This gear is the last of a small walking toy's drive, turning a crank at 14 turns a second with up to 15 mN m. Distances are outward from the toy's middle plane. It runs on a fixed 2 mm steel axle that ends at 4.0 mm, beside a boss that ends at 1.65 mm. A nylon pinion drives it 4 to 1: module 0.4, 9 teeth, 20 degrees, profile shift +0.4, 9.0 mm away, with teeth from 3.9 to 7.1 mm. On the pinion's axis a wheel 10.6 mm across fills 7.1 to 8.4 mm. The crank's shaft, 4.6 mm with a flat 1.7 mm from its axis, reaches in to 8.5 mm and must turn with the gear. Its 1.4 mm thread-forming screw reaches in to 4.6 mm. A fixed bush begins at 10.2 mm. Yearly need: 200,000.

Four to one on 9 teeth means 36 teeth, with a shift of -0.4 to keep the 9.0 mm centres. At the 7.2 mm pitch radius, 15 mN m is 2.1 N on the teeth, which are 2.4 mm wide and lie wholly within the pinion's. Acetal runs well against a nylon pinion and on steel, and moulding forms teeth, bore and socket in one shot.

The hub is 6.4 mm across because the neighbouring wheel comes within 3.7 mm of the axis; this leaves 0.5 mm. It holds a D-shaped socket, 0.05 mm clear all round, so the flat carries the torque and the screw only holds the crank in. The screw reaches 3.9 mm into a 1.12 mm pilot, its point included.

An inner boss makes the whole bearing on the axle, 2.2 mm long, since the axle ends 0.3 mm short of the teeth. The gear ends at 1.8 and 10.05 mm, 0.15 mm from its neighbours. A groove 1.1 mm deep round the hub thins the web to 1.3 mm, so that it cools more evenly.

The model, in build123d:

```python
"""Output gear."""

import math
from functools import cache
from build123d import *

RIB_DRAFT = 0.6
LAST_STAGE = (0.4, 9, 36)
PRESSURE_ANGLE, SHIFT, BACKLASH = 20, 0.4, 0.06
OUTPUT_X = (1.8, 4.3, 6.7, 10.05)
AXLE = 2.0
AXLE_LENGTH = 8.0
RUNNING = 0.1
JOURNAL, STUB_FLAT, STUB_X, HUB_D = 4.6, 1.7, 8.5, 6.4  # the crank's keyed shaft and its socket
CRANK_SCREW = 1.4


def sin(degrees):
    return math.sin(math.radians(degrees))


def cos(degrees):
    return math.cos(math.radians(degrees))


def outline(corners):
    """A flat face through corners (x, y) or (x, y, corner radius)."""
    points = [Vector(c[:2]) for c in corners]
    runs, edges = [], []
    for k, (corner, p) in enumerate(zip(corners, points)):
        back, on = (points[k - 1] - p).normalized(), (points[(k + 1) % len(points)] - p).normalized()
        r, half = corner[2] if len(corner) > 2 else 0, back.get_angle(on) / 2
        lead = r * cos(half) / sin(half)
        runs.append((p + back * lead, p + (back + on).normalized() * (r / sin(half) - r), p + on * lead) if r else (p,))
    for run, following in zip(runs, runs[1:] + runs[:1]):
        edges += [Edge.make_three_point_arc(*run)] if len(run) > 1 else []
        edges += [Edge.make_line(run[-1], following[0])] if (run[-1] - following[0]).length > 1e-6 else []
    face = Face(Wire(edges))
    return face if face.normal_at().Z > 0 else -face


def slot(x0, x1, y0, y1, r=0):
    return [(x0, y0, r), (x1, y0, r), (x1, y1, r), (x0, y1, r)]


UP = (Align.CENTER, Align.CENTER, Align.MIN)
DOWN = (Align.CENTER, Align.CENTER, Align.MAX)


def drafted(face, z0, z1, draft=RIB_DRAFT):
    """A face drawn from height z0 to z1, narrowing as it goes."""
    face = Pos(0, 0, z0) * (face if z1 > z0 else -face)
    return Solid.extrude_taper(face, (0, 0, z1 - z0), draft)


def disc(d, x=0, y=0):
    return Face(Wire.make_circle(d / 2, Plane((x, y, 0))))


def teeth(stage, wheel):
    """Involute teeth of a stage's pinion or wheel, the first on +x."""
    module, count, shift = stage[0], stage[2] if wheel else stage[1], -SHIFT if wheel else SHIFT
    pitch, pressure = module * count / 2, math.radians(PRESSURE_ANGLE)
    base, tip, root = pitch * math.cos(pressure), pitch + module * min(1 + shift, 1.25), pitch - module * (1.25 - shift)
    thick = module * (math.pi / 2 + 2 * shift * math.tan(pressure)) - BACKLASH / 2
    involute = lambda a: math.tan(a) - a
    half = lambda r: thick / (2 * pitch) + involute(pressure) - involute(math.acos(min(base / r, 1)))
    polar = lambda r, a: Vector(r * math.cos(a), r * math.sin(a))
    low, edges = max(base, root), []
    flank = (low, low + 0.4 * (tip - low), tip)
    for k in range(count):
        middle, following = 2 * math.pi * k / count, 2 * math.pi * (k + 1) / count
        gap = [polar(r, middle + half(low)) for r in sorted({low, root}, reverse=True)]
        gap += [polar(r, following - half(low)) for r in sorted({low, root})]
        edges += [Edge.make_three_point_arc(*(polar(r, middle + way * half(r)) for r in flank)) for way in (-1, 1)]
        edges += [
            Edge.make_line(polar(tip, middle - half(tip)), polar(tip, middle + half(tip))),
            *(Edge.make_line(a, b) for a, b in zip(gap, gap[1:])),
        ]
    return Face(Wire(edges))


def toothed(stage, wheel, z0, z1):
    return Solid.extrude(Pos(0, 0, z0) * teeth(stage, wheel), (0, 0, z1 - z0))


def stub_face(more=0):
    """The D that keys a crank in its gear."""
    return (disc(JOURNAL + more) & outline(slot(-JOURNAL, STUB_FLAT + more / 2, -JOURNAL, JOURNAL))).face()


@cache
def make_output_gear():
    with BuildPart() as part:
        add(toothed(LAST_STAGE, True, *OUTPUT_X[1:3]))
        with Locations((0, 0, OUTPUT_X[2])):
            Cylinder(4.9, 1.1, align=DOWN, mode=Mode.SUBTRACT)
        add([drafted(disc(HUB_D), OUTPUT_X[1], OUTPUT_X[3]), drafted(disc(4), OUTPUT_X[1], OUTPUT_X[0])])
        Cylinder((AXLE + RUNNING) / 2, AXLE_LENGTH / 2 + 0.35, align=UP, mode=Mode.SUBTRACT)
        Cylinder(0.8 * CRANK_SCREW / 2, STUB_X, align=UP, mode=Mode.SUBTRACT)
        extrude(Pos(0, 0, STUB_X) * stub_face(RUNNING), amount=4, dir=(0, 0, 1), mode=Mode.SUBTRACT)
    return part.part


result = make_output_gear()
```
